- Joins a motor's rotor to a pump coupling in front and a fan behind. It passes 0.89 N m in either rotation.
- Datum: the rear face of the front bearing.
- Front bearing 6202: bore 15, width 11 mm. Rear bearing 6201: bore 12 mm, from 100 to 110 mm behind the datum. A spring washer pushes its outer ring forward with 90 N, and the shaft must pass this push to the front bearing.
- Rotor core: bore 16 mm, from 35 to 85 mm behind.
- Fan: a plastic hub from 117 to 126 mm behind, its 9.9 mm bore flattened 3.95 mm from the axis.
- Coupling: a slot 4.1 mm wide, 15.5 mm long and 7 mm deep. The shaft's tip stands 32 mm ahead of the datum.
- Oil slinger: rubber, bore 14 mm, stretched on from 15 to 17 mm ahead.
- 6,000 a year.

Everything on this shaft must slide on from one end or the other, so the diameters fall both ways from a 19 mm collar. Forward come the 15 mm bearing seat and a 14.5 mm nose. Rearward come the core seat, a 15.5 mm neck, the 12 mm bearing seat and a 10 mm fan seat.

It is turned from C45 bar, and the bearing seats are ground 0.005 mm over the bores. The core seat is 16.04 mm, a press fit in the 16 mm core.

The spring's 90 N enters at the neck's shoulder and leaves through the collar into the front bearing.

The nose ends in a tang 4 mm thick and 7.5 mm long. It is the weakest section: 890 N mm / (0.28 x 14.5 x 4²) = 14 MPa in torsion, low for C45. A 0.5 mm radius eases its root.

A flat 4 mm from the axis drives the fan, and a groove of 9.6 mm diameter behind the hub takes a circlip.

CAD program (CadQuery, mm):

```python
"""Motor shaft. Built with Z to the rear; z = 0 lies 5 behind the datum, the front bearing's rear face. The nose ends in a tang for the coupling."""

import cadquery as cq

CHAMFER = 0.5
FRAME_L = 88
FRONT_FLOOR = 16
REAR_FLOOR = 18.5
FRONT_BEARING, REAR_BEARING = (15, 35, 11), (12, 32, 10)  # 6202 and 6201, clearance C3, sealed on both sides
BEARING_FIT = 0.005  # the middle of k5, for the inner rings' seats
WAVE_H = 1.5  # fitted height of a wave washer that is 3 high when free
REAR_SEAT = REAR_FLOOR - WAVE_H - REAR_BEARING[2]
FAN_Y = 112
FAN_HUB_L = 9
CORE_Y = 30
CORE_L = 50
NOSE_Y, NOSE_D, COLLAR_D, CORE_SEAT_D, NECK_D, TAIL_D = -37, 14.5, 19, 16, 15.5, 11.8
FAN_SEAT_D, FAN_FLAT, SHAFT_END_Y = 10, 4, 125
CLIP_D = 9.6
CLIP_GROOVE_W = 1.1
TANG_T = 4
TANG_L = 7.5
TANG_ROOT = 0.5
STATIONS = {"front seat": -FRONT_FLOOR, "collar": FRONT_BEARING[2] - FRONT_FLOOR, "core": CORE_Y, "neck": CORE_Y + CORE_L,
            "rear seat": FRAME_L + REAR_SEAT, "tail": FRAME_L + REAR_SEAT + REAR_BEARING[2] + 1, "fan": FAN_Y, "clip": FAN_Y + FAN_HUB_L}


def tang_cheeks():
    """What is milled off a shaft's end at z = 0 to leave a tang."""
    flank = TANG_T / 2
    return (
        cq.Workplane("XZ")
        .moveTo(flank - CHAMFER, 0)
        .lineTo(NOSE_D, 0)
        .lineTo(NOSE_D, TANG_L)
        .lineTo(flank + TANG_ROOT, TANG_L)
        .tangentArcPoint((flank, TANG_L - TANG_ROOT), relative=False)
        .lineTo(flank, CHAMFER)
        .close()
        .extrude(NOSE_D, both=True)
        .mirror("YZ", union=True)
    )


SHAFT_STEPS = list(zip((NOSE_D, FRONT_BEARING[0] + BEARING_FIT, COLLAR_D, CORE_SEAT_D + 0.04, NECK_D, REAR_BEARING[0] + BEARING_FIT, TAIL_D,
                        FAN_SEAT_D, CLIP_D, FAN_SEAT_D),
                       ends := (NOSE_Y, *STATIONS.values(), STATIONS["clip"] + CLIP_GROOVE_W), (*ends[1:], SHAFT_END_Y)))

shaft = (
    cq.Workplane("XZ")
    .polyline([(0, NOSE_Y), *[(d / 2, z) for d, *span in SHAFT_STEPS for z in span], (0, SHAFT_END_Y)])
    .close()
    .revolve(360, (0, 0, 0), (0, 1, 0))
    .faces("<Z or >Z")
    .edges()
    .chamfer(CHAMFER)
    .cut(tang_cheeks().translate((0, 0, NOSE_Y)))
    .cut(
        cq.Workplane("XY", origin=(FAN_FLAT, 0, FAN_Y))
        .box(FAN_SEAT_D, FAN_SEAT_D, SHAFT_END_Y - FAN_Y, centered=(False, True, False))
    )
)

result = shaft
```
